A jewelry tray needs a soft dark red floor, 3,000 a year. Datum: the inner face of the tray's back wall, at the middle of its width.

- The end walls' inner faces are 112 mm left and right.
- The front wall's inner face is 98 mm forward at the ends and 134 at the middle: a crown of 58 mm radius, 25 degrees each way, flanks 51.5 mm long, then hollows of 94 mm radius.
- Wall linings 2 mm thick stand on this part's edges.
- Four dividers have tongues 5 mm thick that pass through to grooves 5.2 mm wide. One tongue runs across, 206.8 mm long, centred 58 mm forward. Three run forward: 57.9 mm long in the middle, centred at 96.5, and 37.5 mm long at 56 mm left and right, centred at 86.3.
- Each divider reaches 6 mm past both ends of its tongue. It is wrapped in a sleeve of 0.5 mm velvet, which makes it 6 mm thick and stands on this part.
- No cut edge may show.

Every edge of this piece can hide under something, so it needs no card and no folds: a single layer of 0.5 mm velvet, glued to the tray's floor and cut on a steel-rule die.

The outline stays 0.4 mm inside the walls, so it lies flat without being trimmed, and the 2 mm wall linings cover that gap and the cut edge.

The four slots are cut in the same stroke. They are 5.2 mm wide, like the grooves, so the tongues reach the grooves for their glue. Their round ends run 2.6 mm past each tongue, well inside the 6 mm that the divider covers. One piece with slots also lines up all the compartments at once, where five separate pieces would each need placing.

The model, in OpenSCAD:

```openscad
/*
Tray floor lining. Slotted for the tongues. Its edges lie under the wall linings and the sleeves.

x = 0 is the middle of the tray. The inner face of its back wall is at y = -16, and forward is -y.
*/

$fn = 96;
ARC_STEPS = 32;  // along each curve of the serpentine front

CASE_W = 258;
CASE_D = 128;
WALL = 8;
BACK_WALL = 9;
GLUE_GAP = 0.1;  // room in a socket or housing
FIT = 0.4;  // room round what is routed, sawn or die-cut
INNER_HALF = CASE_W / 2 - WALL;
BULGE = 36;
CROWN_R = 72;
HOLLOW_R = 80;
SWEEP = 25;
FLANK = (BULGE - (CROWN_R + HOLLOW_R) * (1 - cos(SWEEP))) / sin(SWEEP);
WAVE_HALF = (CROWN_R + HOLLOW_R) * sin(SWEEP) + FLANK * cos(SWEEP);
CLOTH = 0.5;
CARD = 1;
LINING = CARD + 2 * CLOTH;
TRAY_END = 7;
TRAY_FRONT = 4;
TRAY_BACK = 5;
TRAY_PLAY = 2;
DIVIDER_T = 5;
DIVIDER_Y = -74;
DIVIDER_X = 56;  // the right side divider mirrors the left
TONGUE_SETBACK = 6;
GROOVE_W = DIVIDER_T + 2 * GLUE_GAP;
TRAY_HALF = INNER_HALF - TRAY_PLAY;
TRAY_OUT = -WALL - TRAY_PLAY;  // its front, measured outward from the front of the case
TRAY_REAR = BACK_WALL + TRAY_PLAY;
POCKET_HALF = TRAY_HALF - TRAY_END;
POCKET_OUT = TRAY_OUT - TRAY_FRONT;
POCKET_REAR = TRAY_REAR + TRAY_BACK;

// Where a straight flank of the serpentine front, `out` outside the face of the case, crosses x.
function flank_y(out, x) =
    -CASE_D - BULGE + CROWN_R - (CROWN_R + out) / cos(SWEEP) + abs(x) * tan(SWEEP);

// Points along an arc, from angle a to angle b.
function arc(centre, r, a, b) = [
    for (i = [0 : ARC_STEPS])
        let (t = a + (b - a) * i / ARC_STEPS)
        centre + r * [cos(t), sin(t)]
];

// Serpentine front, straight sides and back, `gap` smaller all round.
module plan(out, half, rear, gap = 0) {
    front = -CASE_D - out + gap;
    side = half - gap;
    back = -rear - gap;
    hollow_r = HOLLOW_R - out + gap;
    crown_r = CROWN_R + out - gap;
    hollow_y = -CASE_D - HOLLOW_R;
    crown_y = -CASE_D - BULGE + CROWN_R;

    polygon(concat(
        [[-side, front]],
        arc([-WAVE_HALF, hollow_y], hollow_r, 90, 90 - SWEEP),
        arc([0, crown_y], crown_r, 270 - SWEEP, 270 + SWEEP),
        arc([WAVE_HALF, hollow_y], hollow_r, 90 + SWEEP, 90),
        [[side, front], [side, back], [-side, back]]
    ));
}

SLEEVE_HALF = DIVIDER_T / 2 + CLOTH;  // each divider is wrapped in a sleeve of velvet
SLEEVE_END = LINING + GLUE_GAP + CLOTH;  // from a wall of the tray to the wood of a divider
DIVIDER_START = DIVIDER_Y - SLEEVE_HALF - CLOTH;
LONG_DIVIDER_L = 2 * (POCKET_HALF - SLEEVE_END);
CROSS_DIVIDER_L = DIVIDER_START + CASE_D + BULGE + POCKET_OUT - SLEEVE_END;
SIDE_DIVIDER_L = DIVIDER_START - flank_y(POCKET_OUT - SLEEVE_END, DIVIDER_X);
LONG_AT = [0, DIVIDER_Y];
CROSS_AT = [0, DIVIDER_START - CROSS_DIVIDER_L / 2];
LEFT_AT = [-DIVIDER_X, DIVIDER_START - SIDE_DIVIDER_L / 2];
RIGHT_AT = [DIVIDER_X, DIVIDER_START - SIDE_DIVIDER_L / 2];

// For a divider's tongue, over the round ends.
function groove_length(divider_length) = divider_length - 2 * TONGUE_SETBACK + GROOVE_W;

// Round-ended slot along x, centred; `length` is over the ends.
module slot(length, width) {
    hull()
        for (s = [-1, 1])
            translate([s * (length - width) / 2, 0])
                circle(d = width);
}

thickness = CLOTH;

linear_extrude(height = thickness)
    difference() {
        plan(POCKET_OUT, POCKET_HALF, POCKET_REAR, FIT);
        translate(LONG_AT)
            slot(groove_length(LONG_DIVIDER_L), GROOVE_W);
        translate(CROSS_AT)
            rotate(90)
                slot(groove_length(CROSS_DIVIDER_L), GROOVE_W);
        for (at = [LEFT_AT, RIGHT_AT])
            translate(at)
                rotate(90)
                    slot(groove_length(SIDE_DIVIDER_L), GROOVE_W);
    }
```
